A hopper is lifted by two truck forks, each in a blind pocket. Design the pocket body; a separate plate will close its front end.

Measure from the pocket's rear end and its middle height.
- Rear: butts against a plate with a 180 x 52 mm fork slot. The fork needs 178 x 51 mm clear all the way.
- At 367 to 375 mm it lies in a cross member's cradle, 200 mm wide and 30 mm deep.
- The chute's hinge axis crosses at 528 mm, 46 mm above the middle. The hinge plates lie flat on the pocket's sides, from 428 to 518 mm.
- The hinge pin's underside is 34 mm above the middle.
- The chute's floor swings round that axis at a radius of 35 mm, to 30 degrees past vertical, under the pocket's front end.

The fork tip lifts the roof near the front with 5.8 kN. Used in rain. 1,200 a year; we want at least 500 mm of fork inside.

A stock tube, 200 x 60 x 4 mm in S355, gives 192 x 52 mm inside. That clears the fork, fits the cradle, and leaves 4 mm under the hinge pin. Sawing it to length avoids folding and seam-welding a box.

The front end is the real problem. A square end long enough for the roof would be hit by the floor as it swings past vertical. I saw the end at 30 degrees, parallel to the floor at its furthest swing. The tube is 530 mm long at mid-height, about 547 mm along the top and 513 mm along the bottom. The longer roof stays over the fork tip, where the lift acts.

Hot-dip zinc protects inside and out. Two 14 mm holes in the bottom, near the ends, let the zinc run out, and later the rain. A hard dump on the forks may dent the roof locally over the tip; that needs a test.

CAD program (CadQuery, mm):

```python
"""Fork pocket. Its front end is cut back below, clear of the tipped floor."""

import math

import cadquery as cq

POCKET_W = 200
POCKET_H = 60
POCKET_T = 4
POCKET_L, POCKET_BEVEL = 530, 30  # length at mid-height; the forks enter 545 mm along the roof
DRAIN_D = 14
DRAINS = (DRAIN_D, POCKET_L - 35)


def box_tube(w, h, wall, length):
    bore = (
        cq.Workplane("XY")
        .rect(w - 2 * wall, h - 2 * wall)
        .extrude(length)
        .edges("|Z")
        .fillet(wall)
    )
    return (
        cq.Workplane("XY")
        .rect(w, h)
        .extrude(length)
        .edges("|Z")
        .fillet(2 * wall)
        .cut(bore)
    )


rise = POCKET_H * math.tan(math.radians(POCKET_BEVEL))
bevel = (
    cq.Workplane("YZ")
    .polyline([
        (-POCKET_H, POCKET_L - rise),
        (POCKET_H, POCKET_L + rise),
        (POCKET_H, POCKET_L + 2 * POCKET_H),
        (-POCKET_H, POCKET_L + 2 * POCKET_H),
    ])
    .close()
    .extrude(POCKET_W, both=True)
)

pocket = box_tube(POCKET_W, POCKET_H, POCKET_T, POCKET_L + POCKET_H).cut(bevel)

# drains for zinc and rain
drains = (
    cq.Workplane("XZ", origin=(0, -POCKET_H / 2, 0))
    .pushPoints([(0, z) for z in DRAINS])
    .circle(DRAIN_D / 2)
    .extrude(-2 * POCKET_T)
)

result = pocket.cut(drains)
```
